An electrician who opens the door of a motor control unit must be able to read the breaker's rating (20 A, 600 V, 14 kA) from the front. This part is the blank that carries it.
- It goes on the flat front of the breaker's black thermoset cover, right of the operating mechanism.
- Measured from the cover's centre, the free area runs from 25 mm right, where a steel bracket ends, to the cover's edge at 57 mm. Downward it ends 63.8 mm below centre, at a screw recess; upward it ends level with the centre, where raised ribs begin.
- Nothing moves over this area, but fingers and screwdrivers pass close by when wires are connected.
- Indoors, air up to 40 °C, with warm conductors behind the cover.
- 3,000 a year.

Polyester film 0.2 mm thick suits a flat, warm, dry surface: it does not tear like paper when a screwdriver brushes it, and it insulates, so it adds no metal near the terminals. The blank is glued on.

The free strip is 32 mm wide between the bracket and the cover's edge. A width of 28 mm leaves about 2 mm on each side, enough to place it by hand without lapping the bracket or hanging over the edge. The height is 19 mm.

The corners are rounded to 1.5 mm, because a sharp corner is the first place a finger lifts. A steel-rule die cuts this plain outline, and at 3,000 a year nothing dearer is needed.

CAD program (OpenSCAD, mm):

```openscad
// Label, drawn about its own centre, not the cover's; the glued face is at z = 0.

$fn = 96;

module slab(x0, x1, y0, y1, z0, z1, r = 0) {
    translate([(x0 + x1) / 2, (y0 + y1) / 2, min(z0, z1)])
        linear_extrude(abs(z1 - z0))
            offset(r = r)
                square([abs(x1 - x0) - 2 * r, abs(y1 - y0) - 2 * r], center = true);
}

slab(-14, 14, -9.5, 9.5, 0, 0.2, r = 1.5);
```
